Wanted: a bracket that holds one end of the hinge of a swinging gripper frame. There are two hinges in each gripper, so 200 a year.

Put x = 0 on the hinge axis and z = 0 on the outer face of the fixed crosspiece that it stands on. The crosspiece is 20 mm wide and begins at x = 27. M5 screws go through it into threaded uprights at x = 37 and x = 60.

A crank turns about the axis below the bracket. With the pin's collar it takes up the space from z = 0 to 6.7, and its hub is 20 mm across. The pin runs in a polymer bush, 12 mm outside, which wants a seat 7 mm long from z = 8 upwards; its 1 mm flange lies below the seat.

The air cylinder loads the pin with 62 N across the axis; the frame's weight and knocks give 20 N along it.

The pin needs holding above a turning crank, so the block is a foot with an arm reaching over. It is milled from flat 6061 bar, 80 x 20 x 15 mm, which gives a true foot and a square bore without a weld.

The foot runs from x = 29 to 70, wholly on the crosspiece, with two 5.5 mm holes at 37 and 60. From x = 29 outwards the lower 8 mm is cut away. That leaves 0.3 mm between the pin's collar and the bush's flange, and 19 mm between the crank's hub and the foot.

The arm is 7 mm thick, as long as the bush's seat, with a reamed 12 mm bore that the bush is pressed into. At the arm's root, 20 N along the axis gives 20 x 29 / 163 = 3.6 MPa, and 62 N sideways gives 3.9 MPa. The bearing sets the thickness, not the load.

The part in build123d (millimetres):

```python
"""Hinge block."""

from collections import namedtuple
from math import hypot
from types import SimpleNamespace
from build123d import *

CARTON = 244
LIGHT = SimpleNamespace(size=20, corner=1.5, bore=4.2, m=5, slot=[(3.1, 0), (3.1, 1.8), (5.5, 1.8), (5.5, 3.3), (2.7, 6.1)])  # slot 6 profile
UPRIGHT_X = (-95, -72, 95)
HINGE_X = -(CARTON + LIGHT.size) / 2
BLOCK = 15
BLOCK_ARM = 7
METRIC = {2.5: (0.45, 2.9, 4.5, 2), 3: (0.5, 3.4, 5.5, 2.5), 4: (0.7, 4.5, 7, 3), 5: (0.8, 5.5, 8.5, 4), 6: (1, 6.6, 10, 5), 8: (1.25, 9, 13, 6)}
FLIP = Rot(180, 0, 0)


def corners(points):
    """The outline with its corners broken where a point has a third number."""
    out = []
    for before, point, after in zip(points[-1:] + points[:-1], points, points[1:] + points[:1]):
        for other in (before, after) if len(point) > 2 else ():
            share = point[2] / hypot(other[0] - point[0], other[1] - point[1])
            out.append((point[0] + (other[0] - point[0]) * share, point[1] + (other[1] - point[1]) * share))
        if len(point) == 2:
            out.append(point)
    return out


def outline(points, plane=Plane.XZ):
    points = corners(points)
    if sum(a[0] * b[1] - a[1] * b[0] for a, b in zip(points, points[1:] + points[:1])) < 0:
        points.reverse()
    with BuildSketch(plane) as sketch:
        Polygon(*points, align=None)
    return sketch.sketch


def block(x0, x1, y0, y1, z0, z1, mode=Mode.ADD):
    with Locations(((x0 + x1) / 2, (y0 + y1) / 2, (z0 + z1) / 2)):
        Box(abs(x1 - x0), abs(y1 - y0), abs(z1 - z0), mode=mode)


Holes = namedtuple("Holes", "seats d depth thread pitch thread_depth sink ream through", defaults=(0, 0, 0, 0, False, False))


def plain(seats, d, depth, through=True):
    return Holes(seats, d, depth, through=through)


def clear(seats, m, depth):
    return plain(seats, METRIC[m][1], depth)


def reamed(seats, d, depth, through=False):
    return Holes(seats, d, depth, ream=True, through=through)


def drill(sets):
    for h in sets:
        r, deep = h.d / 2, -h.depth
        if h.thread:
            side = [(h.thread / 2, 0.5), (h.thread / 2, -h.thread_depth)] + ([] if h.through else [(r, -h.thread_depth), (r, deep)])
        elif h.sink:
            side = [(h.sink / 2 + 0.5, 0.5), (r, r - h.sink / 2), (r, deep)]
        elif h.ream and not h.through:
            r, deep = r - 0.1, deep - 0.5
            side = [(h.d / 2, 0.5), (h.d / 2, -h.depth), (r, -h.depth), (r, deep)]
        else:
            side = [(r, 0.5), (r, deep)]
        tool = revolve(outline([(0, 0.5), *side, (0, deep - 0.6 * r * (not h.through and bool(h.thread or h.ream)))]), Axis.Z, mode=Mode.PRIVATE)
        with Locations(*h.seats):
            add(tool, mode=Mode.SUBTRACT)


BLOCK_FOOT = (UPRIGHT_X[0] - HINGE_X - 8, UPRIGHT_X[1] - HINGE_X + 10)
BLOCK_HOLES = [clear([Pos(x - HINGE_X, 0, 0) * FLIP for x in UPRIGHT_X[:2]], 5, BLOCK), reamed([Pos(0, 0, BLOCK - BLOCK_ARM) * FLIP], 12, BLOCK_ARM, True)]

with BuildPart() as piece:
    block(-LIGHT.size / 2, BLOCK_FOOT[1], -LIGHT.size / 2, LIGHT.size / 2, 0, BLOCK)
    block(-LIGHT.size, BLOCK_FOOT[0], -LIGHT.size, LIGHT.size, 0, BLOCK - BLOCK_ARM, Mode.SUBTRACT)
    drill(BLOCK_HOLES)

result = piece.part
```
